A toy car carries its solar panel high above the tail, and this post joins the panel's mounting pad to an upright bulkhead. One per car, 20,000 a year.

Heights are from the deck's top; lengths are from the bulkhead's mid-plane. The bulkhead is 3 mm thick, stands across the car and ends at 51.2 mm. It has a 2.95 mm wide slot on the centre line, open at the top and closed at 42 mm. The pad is 3 mm thick and its underside lies at 61 mm. Its mortise is centred over the bulkhead, 17.8 mm along the car and 2.95 mm across. The panel weighs about 20 g and its centre lies 11.5 mm behind the bulkhead. A child may push the panel's top, 67.5 mm up, sideways with 20 N. Below 30 mm the space belongs to the cowl and motor. The joints are made by hand without glue and must come apart for service.

With a bulkhead across the car, a plate along it makes a cross lap that steadies the panel both ways. I laser-cut it from 3 mm plywood.

The post's slot runs from its foot at 33 mm up to 42 mm, where it meets the floor of the bulkhead's slot. Together they overlap by 18 mm. Nubs of 0.1 mm in the post's slot crush and keep it tight, yet it still lifts off.

Sideways is the weak direction, because the post bends across its thickness. From the panel's top to the bulkhead's top is 16.3 mm. At 25 mm width the stress is 20 x 16.3/(25 x 3²/6) = 8.7 MPa. The same width supports the pad along the car, where the panel sits off-centre.

An 18 mm tenon enters the pad, 0.2 mm over its mortise, and the shoulders on either side set the pad level. The foot's corners have a 5 mm radius.

The part in build123d (millimetres):

```python
"""Panel post."""

from build123d import *

T = 3  # as gauged on each batch, 2.7 to 3.3: slots and tenon depths follow it, holes and tenon lengths don't
SLOT = T - 0.05  # across the sheet
NUB_H, NUB_R = 0.1, 1.5  # nubs in the cross lap crush, and take up 0.1 either way within a batch
EASE = 0.4  # lead-in on tenons and at the mouths of cross laps
SIDES = (-1, 1)
POST_W, POST_H = 25, 61
POST_FOOT_H, POST_LAP_H, POST_TENON = 33, 42, 18


def outline(corners):
    """A face through corners (x, y) or (x, y, radius)."""
    with BuildSketch() as sketch:
        with BuildLine():
            Polyline([c[:2] for c in corners], close=True)
        make_face()
        for x, y, radius in (c for c in corners if len(c) == 3):
            fillet(sketch.vertices().sort_by_distance((x, y, 0))[0], radius)
    return sketch.sketch


def symmetric(corners):
    """A face from the corners of its right half."""
    return outline([*corners, *((-x, *rest) for x, *rest in reversed(corners) if x)])


def corners_near(sketch, points):
    return [sketch.vertices().sort_by_distance(Vector(point))[0] for point in points]


def pair(place, width):
    """The two corners of a tenon's tip or a slot's mouth."""
    return [(place * Pos(s * width / 2, 0)).position for s in SIDES]


def cross_lap(depth):
    """A slot from its floor at the origin out along +y, with two pairs of nubs."""
    with BuildSketch() as sketch:
        Rectangle(SLOT, depth + T, align=(Align.CENTER, Align.MIN))
        with Locations(*((s * (SLOT / 2 + NUB_R - NUB_H), depth * part) for s in SIDES for part in (0.25, 0.7))):
            Circle(NUB_R, mode=Mode.SUBTRACT)
    return sketch.sketch


UPWARD = (Align.CENTER, Align.MIN)

with BuildPart() as post:
    with BuildSketch() as face:
        add(symmetric([(POST_W / 2, POST_FOOT_H, 5), (POST_W / 2, POST_H)]))
        with Locations((0, POST_H)):
            Rectangle(POST_TENON, T, align=UPWARD)
        with Locations(Location((0, POST_LAP_H), 180)):
            add(cross_lap(POST_LAP_H - POST_FOOT_H), mode=Mode.SUBTRACT)  # takes the bulkhead
        chamfer(corners_near(face, pair(Pos(0, POST_H + T), POST_TENON) + pair(Pos(0, POST_FOOT_H), SLOT)), EASE)
    extrude(amount=T / 2, both=True)

result = post.part
```
